We need a small carrier that holds a drone's navigation board above its drive board. The navigation board weighs 8 g and has a compass on it. Sizes are in mm, x forward, y from the middle.

- Two frame posts with 1.1 mm screw holes stand at x = 36.5, y = ±7.5. There is no other support.
- The board floats on four silicone dampers at x = 15 and 29, y = ±11.5. Each has a 3 mm neck that is pulled through a plate 0.8 thick, and a stiffness of 0.2 N/mm. The carrier has to be much stiffer than they are.
- Plugs and cables come up along the middle, within 6 of the centre line behind x = 33.
- Two camera cables pass on each side, at x = 22, y = ±17, and need something to be taped to.

The rotors shake it at about 107 Hz. Make 200,000 a year.

The compass rules out steel, so this is a flat blank of 5052-H32 aluminium, 0.8 mm thick to suit the damper necks. At this volume a compound die pierces and blanks it in one stroke.

The plan is a U. A crossbar 5.4 mm wide takes the two screws, and two legs run aft under the dampers, leaving the middle open for plugs and cables. An ear on each leg reaches out to y = 18.6 for the camera cables.

The legs are cantilevers, so I check the far dampers, 21.5 mm behind the screws. Two legs 6.6 mm wide have I = 0.56 mm⁴ together, and 3EI/L³ gives about 12 N/mm. The two dampers there have 0.4 N/mm, so the rubber does the moving. Tumbling rounds the hole edges, which would otherwise cut the silicone.

CAD program (build123d, mm):

```python
"""Sensor carrier. The navigation board's dampers stand on its two legs; the vision cables are taped to its ears."""

import math
from build123d import *

CLEAR_D = 1.6
CARRIER_POSTS = [(36.5, 7.5), (36.5, -7.5)]
CARRIER_T = 0.8
SENSOR_DAMPERS = [(x, s * 11.5) for x in (15, 29) for s in (1, -1)]
SENSOR_NECK = 3
CUT = Mode.SUBTRACT


def tan(angle):
    return math.tan(math.radians(angle))


def both(half):
    """The whole outline from the corners of its left half."""
    return [*half, *((x, -y, r) for x, y, r in reversed(half) if y)]


def inset(corners, by):
    """The outline moved inward."""
    points = [Vector(x, y) for x, y, _ in corners]
    turn = math.copysign(1, sum(a.cross(b).Z for a, b in zip(points, points[1:] + points[:1])))
    moved = []
    for k, (_, _, r) in enumerate(corners):
        u, v = (points[k] - points[k - 1]).normalized(), (points[(k + 1) % len(points)] - points[k]).normalized()
        p = points[k] + Vector(-u.Y - v.Y, u.X + v.X) * (turn * by / (1 + u.dot(v)))
        moved.append((p.X, p.Y, r and max(r - by * math.copysign(1, turn * u.cross(v).Z), 0.25)))
    return moved


def rounded(points, radii):
    """Start, middle and end of the arc at each corner of a closed run of points."""
    arcs = []
    for k, (p, r) in enumerate(zip(points, radii)):
        u, v = (points[k - 1] - p).normalized(), (points[(k + 1) % len(points)] - p).normalized()
        half = math.radians(u.get_angle(v)) / 2
        arcs.append((p + u * (r / math.tan(half)), p + (u + v).normalized() * (r / math.sin(half) - r), p + v * (r / math.tan(half))) if r else (p, None, p))
    return arcs


def outline(corners, plane=Plane.XY):
    arcs = rounded([plane.from_local_coords((x, y, 0)) for x, y, _ in corners], [r for _, _, r in corners])
    edges = []
    for arc, following in zip(arcs, arcs[1:] + arcs[:1]):
        if arc[1] is not None:
            edges.append(Edge.make_three_point_arc(*arc))
        edges.append(Edge.make_line(arc[2], following[0]))
    return Wire(edges)


def prism(corners, z0, z1, draft=0, plane=Plane.XY):
    """The outline drawn at z0 and extruded to z1, narrowing by the draft."""
    start = outline(corners, plane.offset(z0))
    if not draft:
        return Solid.extrude(Face(start), plane.z_dir * (z1 - z0))
    return Solid.make_loft([start, outline(inset(corners, abs(z1 - z0) * tan(draft)), plane.offset(z1))], ruled=True)


CARRIER_PLAN = [(33.4, 6.4, 1), (25, 6.4, 2), (19, 8.2, 2), (11.7, 8.2, 3), (11.7, 14.8, 3), (19.5, 14.8, 0.8), (19.5, 18.6, 1), (24.5, 18.6, 1), (24.5, 14.8, 0.8), (32, 14.8, 2), (38.8, 9.6, 1.5)]

with BuildPart() as carrier:
    add(prism(both(CARRIER_PLAN), 0, CARRIER_T))
    with BuildSketch():
        with Locations(*SENSOR_DAMPERS):
            Circle(SENSOR_NECK / 2)
        with Locations(*CARRIER_POSTS):
            Circle(CLEAR_D / 2)
    extrude(amount=CARRIER_T, mode=CUT)

result = carrier.part
```
